We need the inner half of a two-piece wheel for a bricklayer's joint raker. Zero is the plane where the hub meets the wheel's side face; plus is outward along the axle.

The outer shell's tread is 42.5 mm inside, straight from 4.2 to 12.5 mm. Beyond that it curves in with a 2.5 mm inside radius. Its lip, with a 3.5 mm inside radius, will be closed over your outer corner down to about 1.5 mm, and must clamp the part endwise. A plastic bush sits on the axis. Its inner end is a hexagon, 9.58 mm across flats with 1 mm corners, from −4 mm to a 12 mm shoulder at −2.5 mm. The bush must turn with the wheel, and its end has to stand proud to run on the axle's collar. The tool's body begins at −6 mm; stay 1 mm clear of it.

The load is 125 N on the tread, and the surroundings are wet and gritty. Quantity: 40,000 a year.

The part has to reach from the bush's inner end to the far side of the tread, so it becomes a stepped cup. It is drawn from 1 mm DC01: hub first, then skirt, then a restrike to sharpen the corners. Zinc plating follows.

The skirt is 42.2 mm across, 0.3 mm under the tread's bore, so it goes in freely. It runs out to 13.35 mm, where its edge meets the curve of the outer shell's shoulder. The 3 mm corner at the other end gives the closing lip something to bear on, and between the two the part can't move endwise. The skirt also doubles the tread.

The hub is 21 mm across and stands 3.5 mm toward the body. Its floor rests on the bush's shoulder and leaves 0.5 mm of the bush proud, with 2.5 mm clear to the body. The face between hub and skirt is a 6 degree cone, stiffer than a flat disc. A hexagonal hole, 9.5 mm across flats, grips the bush and drives it.

The part in OpenSCAD (millimetres):

```openscad
// Inner shell.

$fn = 96;

WHEEL_D = 44.5;
WHEEL_W = 16;
SHEET = 1;
RIM_R = 3.5;
HUB_D = 21;
HUB_H = 3.5;
HUB_R = 2.5;
HUB_ROOT_R = 1;
CONE_ANGLE = 6;
SKIRT_D = 42.2;
SKIRT_CORNER_R = 3;
// hexagonal hole in the hub, which drives the bush
KEY_AF = 9.5;
KEY_FLATS = 6;
KEY_R = 1;
WHEEL_R = WHEEL_D / 2;
SKIRT_PLAY = WHEEL_R - SHEET - SKIRT_D / 2;
CORNER_Z = (SKIRT_D - HUB_D) / 2 * tan(CONE_ANGLE);
SKIRT_Z = WHEEL_W - RIM_R + sqrt(pow(RIM_R - SHEET, 2) - pow(RIM_R - SHEET - SKIRT_PLAY, 2));
eps = 0.01;

function unit(v) = v / norm(v);

// The points of one corner (u, v, corner radius) between its neighbours.
function corner_points(before, point, after) =
    let (corner = [point.x, point.y], r = point.z)
    r == 0 ? [corner] :
    let (
        back = unit([before.x, before.y] - corner),
        ahead = unit([after.x, after.y] - corner),
        half = acos(back * ahead) / 2,
        centre = corner + unit(back + ahead) * r / sin(half),
        start = corner + back * r / tan(half) - centre,
        from = atan2(start.y, start.x),
        turn = sign(cross(ahead, back)) * (180 - 2 * half),
        steps = ceil($fn * abs(turn) / 360)
    )
    [for (i = [0:steps]) centre + r * [cos(from + turn * i / steps), sin(from + turn * i / steps)]];

// A closed line through (u, v, corner radius).
function rounded(points) =
    let (n = len(points))
    [for (i = [0:n - 1]) each corner_points(points[(i + n - 1) % n], points[i], points[(i + 1) % n])];

function reversed(points) = [for (i = [len(points) - 1:-1:0]) points[i]];

// One face of the sheet, at depth t.
function hub_line(t) =
    let (shift = t * tan(45 - CONE_ANGLE / 2))
    [
        [0, t - HUB_H, 0],
        [HUB_D / 2 - t, t - HUB_H, HUB_R - t],
        [HUB_D / 2 - t, shift, HUB_ROOT_R + t],
        [SKIRT_D / 2 - t, CORNER_Z + shift, SKIRT_CORNER_R - t],
        [SKIRT_D / 2 - t, SKIRT_Z, 0]
    ];

// A shell of revolution between two lines.
module pressed(outside, inside) {
    rotate_extrude()
        polygon(rounded(concat(outside, reversed(inside))));
}

// The inner shell as drawn: hub, shallow cone, and a skirt that doubles the tread.
module hub_cup() {
    pressed(hub_line(0), hub_line(SHEET));
}

module key() {
    translate([0, 0, -HUB_H - eps])
        linear_extrude(SHEET + 2 * eps)
            offset(r = KEY_R)
                offset(delta = -KEY_R)
                    circle(d = KEY_AF / cos(180 / KEY_FLATS), $fn = KEY_FLATS);
}

difference() {
    hub_cup();
    key();
}
```
